The mains gear behind a teleprinter sits under a lift-off box, and this piece forms the box's top and both ends; separate front and back walls are welded into it. The box stands on the base plate and passes over two guide frames that are 200 mm high, 117 mm deep and 393 mm apart over their outer faces, and it must fit between the cover's hinge, 127 mm ahead of the base's rear edge, and that edge. On each end a draw latch, standing up to 14 mm out, pulls with up to 300 N on two 3 mm rivets 42 and 55 mm above the base, and hooks a catch 26 mm wide that reaches 17 mm up. The machine's width is 432 mm. Indoor use; 1,200 a year.

Top and ends come from one blank with two bends, so there is no seam between top and ends, and only the two walls remain to be welded in. The material is DC01, 1.21 mm, laser cut, bent and painted after welding.

The shell is 400 mm wide. The closed latches then stay inside the machine's 432 mm, and there is room over the guide frames for the walls' welding flanges. It is 121 mm deep, which leaves 6 mm to share between the hinge and the base's rear edge. Its height of 224 mm clears the frames by about 23 mm.

Each end has a notch in its lower edge, 28 mm wide and 19.5 mm high, so that the box passes the catch with 1 mm at each side. Above it are two 3.1 mm holes for the latch. At 300 N the sheet bears 150 / (3 x 1.21) = 41 MPa at each rivet, so it needs no backing plate.

CAD program (OpenSCAD, mm):

```openscad
// Box shell.

$fn = 96;

T = 1.21;  // panels and brackets, 18 gauge
RIVET_HOLE = 3.1;
BOX_W = 400;
BOX_D = 121;
BOX_H = 224;
HASP_Z = 33;
HASP_RIVETS = [-9, -22];
HASP_REACH = 18;
eps = 0.01;

// A rectangle standing on the X axis, its top corners rounded.
module round_top(width, height, r, below = 0) {
    hull() {
        translate([-width / 2, -below])
            square([width, height - r + below]);
        for (side = [-1, 1])
            translate([side * (width / 2 - r), height - r])
                circle(r);
    }
}

// A bent U, its back on top and its legs down to the XY plane.
module channel(width, leg, depth, t = T) {
    rotate([90, 0, 0])
        linear_extrude(depth, center = true)
            difference() {
                round_top(width, leg, 2 * t);
                round_top(width - 2 * t, leg - t, t, below = eps);
            }
}

module notch() {
    rotate([90, 0, 90])
        linear_extrude(2 * BOX_W, center = true)
            offset(r = 2)
                offset(delta = -2)
                    square([28, 2 * (HASP_Z - HASP_REACH + 4.5)], center = true);  // clears the catch
}

module rivet_holes() {
    for (x = HASP_RIVETS)
        translate([0, 0, HASP_Z - x])
            rotate([90, 0, 90])
                cylinder(h = 2 * BOX_W, d = RIVET_HOLE, center = true);
}

module shell() {
    difference() {
        channel(BOX_W, BOX_H, BOX_D);
        notch();
        rivet_holes();
    }
}

shell();
```
